- Couples a servo's output gear to the shaft of its potentiometer. Any play here becomes an error in the horn's angle.
- In the gear: a blind obround slot, 5.2 × 3.6 mm and 2 mm deep, open downward.
- On the potentiometer: a Ø3 mm shaft with two flats, 2 mm across them and chamfered at the tip. It enters from below and reaches 1.8 mm into the slot.
- The two axes may be some hundredths of a millimetre apart.
- Turns through ±95° and carries only the wiper's friction. Warm, up to 80 °C, with some grease.
- The gear, with the insert in it, is lowered blind onto the shaft.
- 50,000 a year.

No play and a slight offset of the axes together call for something soft under squeeze. The torque is only friction, so a soft part can carry it, and TPU moulds easily at this size.

The insert fills the slot's length and depth but is 3.8 mm wide, 0.2 mm more than the slot. The hole is 1.8 mm across its flats, 0.2 mm less than the blade. Each side is thus 1 mm thick when free and 0.8 mm in place, a squeeze of a fifth, which keeps both joints tight and still gives a little sideways.

Chamfers of 0.3 mm make assembly easy. One runs round the outer edge that enters the slot first, and the other round the mouth of the hole, where the shaft has to find its way in unseen.

The model, in OpenSCAD:

```openscad
// Drive insert. Squeezed between the output gear's slot and the potentiometer's blade, it turns the one with the other without play.

$fn = 96;

LEAD_IN = 0.3;
SLOT_L = 5.2;
SLOT_W = 3.6;
SLOT_DEPTH = 2;
INSERT_SQUEEZE = 0.2;  // across the drive insert, outside and inside
POT_SHAFT_D = 3;
POT_BLADE_T = 2;

eps = 0.01;

// Half of the hole's section, with the lead-in at the bottom
module hole_profile(r) {
    polygon([
        [0, -eps],
        [r + LEAD_IN + eps, -eps],
        [r, LEAD_IN],
        [r, SLOT_DEPTH + eps],
        [0, SLOT_DEPTH + eps]
    ]);
}

module blade_hole() {
    intersection() {
        rotate_extrude()
            hole_profile(POT_SHAFT_D / 2);
        rotate([90, 0, 90])
            linear_extrude(2 * POT_SHAFT_D, center = true)
                for (side = [0, 1])
                    mirror([side, 0])
                        hole_profile((POT_BLADE_T - INSERT_SQUEEZE) / 2);
    }
}

module slot_body() {
    r = (SLOT_W + INSERT_SQUEEZE) / 2;
    hull()
        for (side = [-1, 1])
            translate([side * (SLOT_L / 2 - r), 0, 0]) {
                cylinder(r = r, h = SLOT_DEPTH - LEAD_IN);
                cylinder(r = r - LEAD_IN, h = SLOT_DEPTH);
            }
}

difference() {
    slot_body();
    blade_hole();
}
```
